- Outer side plate of a rail cart's box girder, paired with an inner plate 160 mm away, centre to centre.
- Datum: cart middle and rail-head level.
- Bottom flange: top at 164 mm, out to ±1,076.
- Wheel brackets: upright faces at ±1,076, level faces at 324 mm from there outward, joined by a bend of 32 mm outside radius.
- Deck underside: 684 mm. Corner plates at ±1,589.
- Two 76 mm cable tubes cross at x = −690 and 0, height 560.
- Control box: M8 bolts at x = −580 and −70, heights 191 and 461. Pendant bin: M8 at x = 410 and 710, height 412. Nothing can be reached from behind.
- Load: up to 63 kN per wheel at ±1,200; up to 17 kN·m on the girder there.
- 20 a year.

The outline follows the wheels: 520 mm deep between the brackets, stepping up to 360 mm over them. That shallow end decides the strength. Two plates of 20 × 360 mm have 864 cm³, so 17 kN·m gives 20 MPa even without deck or flange.

It is one laser-cut S355 plate, 3,178 mm long, with no joint. The inner corner of each step has a radius of 32 mm, so that it lies on the bracket's bend. A square corner would miss the bend by up to 13 mm, too wide a gap to weld, and would raise the stress locally.

The tube holes are 76.4 mm, so the tubes slide in before welding. As the girder is closed behind, the six M8 holes are tapped in the plate, and 20 mm gives ample thread.

The model, in CadQuery:

```python
"""Box side web. The outer web that carries the control box and the pendant bin, on M8 threads. It lies flat: x runs along the cart from its middle, and y is the height above the rail heads."""

import cadquery as cq

DECK_L = 3600
DECK_TOP = 700
DECK_T = 16
LIP = 4
NOTCH_L = 195
UNDER = DECK_TOP - DECK_T
SKIN_T = 12
WEB_T = 20
END_X = DECK_L / 2 - LIP - SKIN_T  # inner face of the end plates
CORNER_X = END_X - NOTCH_L  # inner face of the corner plates
AXLE_X = 1200
WHEEL_R = 200
GIRDER_Z = 164
SHIM_T = 2  # between bearing box and wheel bracket; it is changed for a thicker or thinner one, to bring the boxes into line
SEAT = 100
PAD_T = 10
BRACKET_T = 12
BRACKET_R = 20  # inside the bracket's bend
BRACKET_OFF = SEAT + SHIM_T + PAD_T + BRACKET_T  # from the axle to the bracket's outer faces
BRACKET_X, BRACKET_Z = AXLE_X - BRACKET_OFF, WHEEL_R + BRACKET_OFF
DUCT_D = 76
DUCT_Z = 560
DUCT_X = (-690, 0)
WELD_ROOM = 10  # kept free for the 8 mm fillets between the girders' webs and flanges
CBOX_X = -325
CBOX_H = 304
CBOX_Z = GIRDER_Z + WELD_ROOM + CBOX_H / 2
CBOX_BOLT = (255, 135)
BIN_X = 560
BIN_BOLT = (150, 412)
SIDES = (-1, 1)


def mirrored(half):
    """A whole outline from its right half."""
    return [*half, *[(-x, y) for x, y in reversed(half)]]


outline = mirrored([(BRACKET_X, GIRDER_Z), (BRACKET_X, BRACKET_Z), (CORNER_X, BRACKET_Z), (CORNER_X, UNDER)])
steps = cq.selectors.BoxSelector((-BRACKET_X - 1, BRACKET_Z - 1, -1), (BRACKET_X + 1, BRACKET_Z + 1, 1))

box = [(CBOX_X + sx * CBOX_BOLT[0], CBOX_Z + sy * CBOX_BOLT[1]) for sx in SIDES for sy in SIDES]
pendant_bin = [(BIN_X + s * BIN_BOLT[0], BIN_BOLT[1]) for s in SIDES]

result = (
    cq.Workplane("XY")
    .polyline(outline)
    .close()
    .extrude(WEB_T / 2, both=True)
    .edges("|Z")
    .edges(steps)
    .fillet(BRACKET_R + BRACKET_T)  # they lie on the brackets' bends
    .faces(">Z")
    .workplane(origin=(0, 0, 0))
    .pushPoints([(x, DUCT_Z) for x in DUCT_X])
    .hole(DUCT_D + 0.4)
    .faces(">Z")
    .workplane(origin=(0, 0, 0))
    .pushPoints(box + pendant_bin)
    .hole(8)
)
```
